- Four columns carry the load deck of a delivery robot above its floor plate: 1200 a year, dry indoor space.
- Distance from the floor plate's top to the deck's underside: 186 mm. All four must match, or the deck rocks.
- Positions: 100 mm each side of the centre line, 122 mm fore and aft.
- Both plates are 6 mm thick, countersunk for one M5 × 16 screw at each column.
- Under the deck, a nut 11 mm in diameter stands 16.6 mm from each column's axis.
- Loads on the set: 400 N down, and a 300 N push at the deck.
- The deck shouldn't sway visibly, as covers fit closely round it.

Sway decides the diameter, not strength. The push puts 75 N on each column, held square at both ends. An aluminium bar 16 mm thick and 186 mm long then gives 0.18 mm. At 10 mm it would give 1.2 mm. The end moment is 75 × 186 / 2 = 7.0 N m, about 21 MPa at the chamfered end.

The wide end face matters too, since each joint is one M5 screw. With 15 mm of bearing face, about 3.3 kN of preload keeps the joint closed under the push. The column's 8 mm radius also leaves 3 mm to the nut beside it.

Each end is faced and tapped on the lathe, so the length is right and the faces are square. The thread is 14 mm deep, and the screw uses 10 of it. A 0.5 mm chamfer takes the edge off both ends. There is no top or bottom to mix up.

CAD program (build123d, mm):

```python
"""Upper spacer."""

import math
from build123d import *

UPPER_Z = 214
TOP_Z = 412
SMA = 6.35  # a 1/4-36 thread, not used on this part
PITCH = {3: 0.5, 4: 0.7, 5: 0.8, 6: 1, SMA: 0.7, 12: 1, 16: 1.5, 20: 1, 22: 1.5}
THREAD_DEPTH, DRILL_DEPTH, LEAD_IN = 14, 17, 0.5
PLATE = 6
FLOOR_TOP = UPPER_Z + PLATE
DECK_T = 6
DECK_Z = TOP_Z - DECK_T
SPACER_D = 16


def turned(points):
    """A (radius, height) outline, to be revolved about z."""
    with BuildSketch(Plane.XZ) as outline:
        Polygon(*points, align=None)
    return outline.sketch


def tapped_end(size):
    """A blind tapped hole from z = 0 upward, with its lead-in and the drill's point."""
    r, core = size / 2, (size - PITCH[size]) / 2
    point = core / math.tan(math.radians(59))
    return [(0, DRILL_DEPTH + point), (core, DRILL_DEPTH), (core, THREAD_DEPTH), (r, THREAD_DEPTH), (r, 0.2), (r + 0.2, 0)]


def column(outside, size):
    """The outline of a round column, tapped at both ends."""
    end, length = tapped_end(size), outside[-1][1]
    return turned(end + outside + [(r, length - z) for r, z in end[::-1]])


def bar(d, length):
    return [(d / 2 - LEAD_IN, 0), (d / 2, LEAD_IN), (d / 2, length - LEAD_IN), (d / 2 - LEAD_IN, length)]


UPPER_SPACER_L = DECK_Z - FLOOR_TOP

with BuildPart() as spacer:
    revolve(column(bar(SPACER_D, UPPER_SPACER_L), 5), Axis.Z)

result = spacer.part
```
